A flat outer-rotor motor needs a hub that joins its magnet ring to the shaft. Depths run down from the lower face of the shaft bearing's inner ring, which is 6.9 across and which the hub must press on; the fixed outer ring ends at the same depth. The magnet ring, 39 outside and 37 inside, has its foot at depth 3, and its magnets start at 0.5. Coil ends hang down to 2.7 within radius 15.4. The shaft is 4.98 with a flat 2 from its axis and ends at 4.8; a screw in it clamps the hub from below at depth 5. Housing walls stand 20 from the axis. The air gap is only 0.25, torque reaches 0.55 N m in both directions, and speed is 200 rpm. We build 300 a year.

With an air gap of 0.25, the magnet ring has to run true to the shaft. The shaft hole has a flat inside its 5 mm circle and cannot be bored to size, so it is broached first, from a round hole under 4 mm. The ring's spigot and the rim's upper face are then turned on a mandrel in the finished hole. The hub is made from 7075-T6.

The ring stands on a rim 39 across and 2 thick, round a 36.96 spigot that leaves 0.04 play on diameter for the adhesive that holds it. The rim passes the housing walls by 0.5. Inside, the web is only 1.5 thick, which keeps it 0.8 below the coils. It is opened by six 7 mm holes.

In the middle a 9 mm boss stops 0.5 short of the bearing's outer ring. A 6.6 nose goes on to full height and meets the inner ring alone, so clamping does not brake the bearing. The hole is broached to a D that matches the shaft's flat, which carries the torque when the motor reverses. It runs through, and the shaft ends 0.2 inside the lower face, so the screw clamps the hub and not the shaft.

CAD program (FreeCAD, mm):

```python
"""Rotor hub. Z runs up from its lower face, which lies at depth 5; the nose ends at depth 0."""

import math
import FreeCAD as App
import Part
from FreeCAD import Vector

LEAD_IN = 0.3  # chamfer on seats, spigots and seams
PILOT_PLAY = 0.04  # on diameter, off the spigot
ROTOR_BEARING = (5, 11, 5)
ROTOR_D = 39
ROTOR_BORE = 37
ROTOR_WEB, ROTOR_RIM, ROTOR_SPIGOT, ROTOR_BOSS, ROTOR_NOSE = 1.5, 2, (35, 1.5), (9, 4.5), (6.6, 5)
ROTOR_VENTS, ROTOR_VENT_D, ROTOR_VENT_R = 6, 7, 11
SHAFT_FLAT = 2


def rim(part, z):
    """The outer edges of the largest flat face at that height."""
    flats = [f for f in part.Faces if isinstance(f.Surface, Part.Plane) and abs(f.CenterOfMass.z - z) < 1e-4]
    return max(flats, key=lambda f: f.Area).OuterWire.Edges


def flat_bore():
    """The rotor hub's hole for the flatted shaft: the usual 5 mm D of motor shafts, 4.5 over the flat."""
    radius = ROTOR_BEARING[0] / 2
    x = SHAFT_FLAT + PILOT_PLAY / 4
    y = math.sqrt(radius**2 - x**2)
    arc = Part.Arc(Vector(x, y, 0), Vector(-radius, 0, 0), Vector(x, -y, 0))
    flat = Part.LineSegment(Vector(x, -y, 0), Vector(x, y, 0))
    return Part.Face(Part.Wire([arc.toShape(), flat.toShape()]))


top = ROTOR_RIM + ROTOR_SPIGOT[1]
hub = Part.makeCylinder(ROTOR_D / 2, ROTOR_RIM)
hub = hub.fuse(Part.makeCylinder((ROTOR_BORE - PILOT_PLAY) / 2, top)).removeSplitter()
hub = hub.makeChamfer(LEAD_IN, rim(hub, top))
hub = hub.cut(Part.makeCylinder(ROTOR_SPIGOT[0] / 2, top - ROTOR_WEB, Vector(0, 0, ROTOR_WEB)))
for diameter, height in (ROTOR_BOSS, ROTOR_NOSE):
    hub = hub.fuse(Part.makeCylinder(diameter / 2, height)).removeSplitter()
for i in range(ROTOR_VENTS):
    angle = 2 * math.pi * i / ROTOR_VENTS
    centre = Vector(ROTOR_VENT_R * math.cos(angle), ROTOR_VENT_R * math.sin(angle), -1)
    hub = hub.cut(Part.makeCylinder(ROTOR_VENT_D / 2, top + 2, centre))
hub = hub.cut(flat_bore().extrude(Vector(0, 0, ROTOR_NOSE[1])))

result = hub
Part.show(result)
```
